- Design the slide that snaps a switch box's door shut. One finger opens it, and it must accept an 8 mm padlock shackle, passed vertically.
- Datum: middle of the door's notch, at the door's front face; x right, y back, in mm.
- Door: the notch is 29 wide in the upper edge and closes almost straight along y. Coats and bends may bring its face 0.8 forward.
- Two fixed studs, 7.8 across, at (-12, 24) and (88, 24) guide the slide sideways and leave 2.9 of height for it.
- Return spring: 30 long between pins, anchored on a 4 mm pin at (60, 24), pulling right with 12 N.
- Room: x -53 to 116, back to y 41, forward to y -54.
- A 160 N pull at the door's edge puts about 163 N on the slide.
- Dry indoor use. Quantity: 2,000 a year.

Closing must need no hand on the latch, so its nose has a ramp. The notch's right edge meets it and pushes the slide left; the slope of 8 in 19 turns the spring's 12 N into about 5 N at first touch, before friction. The barb then springs back over the face by 6.5 mm, with 0.8 mm left for coats and bends.

The slots allow 7.5 mm of travel, so a finger clears the barb by 1 mm. The finger pushes well in front of the studs, which tends to cock the slide; their 100 mm spacing keeps the side forces small. A third slot clears the spring's fixed pin.

A 9 mm hole stands in front of the door. A shackle through it crosses the door's face and blocks it even if the slide is moved.

It is laser-cut flat from 2.5 mm S355 steel, which leaves 0.4 mm of play under the stud heads, then drilled and zinc plated. The corners at the fingertip are rounded to 4 mm.

The model, in CadQuery:

```python
"""Latch."""

import cadquery as cq

BRACKET_T = 2.5
PIVOT_D = 8
PIN_D = 4
PADLOCK_D = 9
LATCH_SLIDE = 7.5
LATCH_ROOM = 0.8  # between barb and door, for coats and bends
LATCH_OUTLINE = [(-5.5, 14), (-5.5, -3), (2, -30), (13, -22), (21, -3), (21, -LATCH_ROOM), (14, -LATCH_ROOM), (14, 14), (105, 14), (105, 34), (-22, 34), (-22, 14)]
LATCH_STUDS = [(-12, 24), (88, 24)]
LATCH_PIN = (30, 24)
RETURN_SPAN = 30
LATCH_FIXED = [(LATCH_PIN[0] + RETURN_SPAN, LATCH_PIN[1])]

result = (
    cq.Workplane("XY")
    .polyline(LATCH_OUTLINE)
    .close()
    .extrude(BRACKET_T)
    .edges("|Z")
    .filter(lambda e: abs(e.Center().y) > 10)
    .fillet(4)
    .faces(">Z")
    .workplane(origin=(0, 0, 0))
    .pushPoints([(5, -8)])
    .hole(PADLOCK_D)
    .pushPoints([LATCH_PIN])
    .hole(PIN_D)
    .pushPoints([(x + LATCH_SLIDE / 2, y) for x, y in LATCH_STUDS + LATCH_FIXED])
    .slot2D(LATCH_SLIDE + PIVOT_D, PIVOT_D)
    .cutThruAll()
)
```
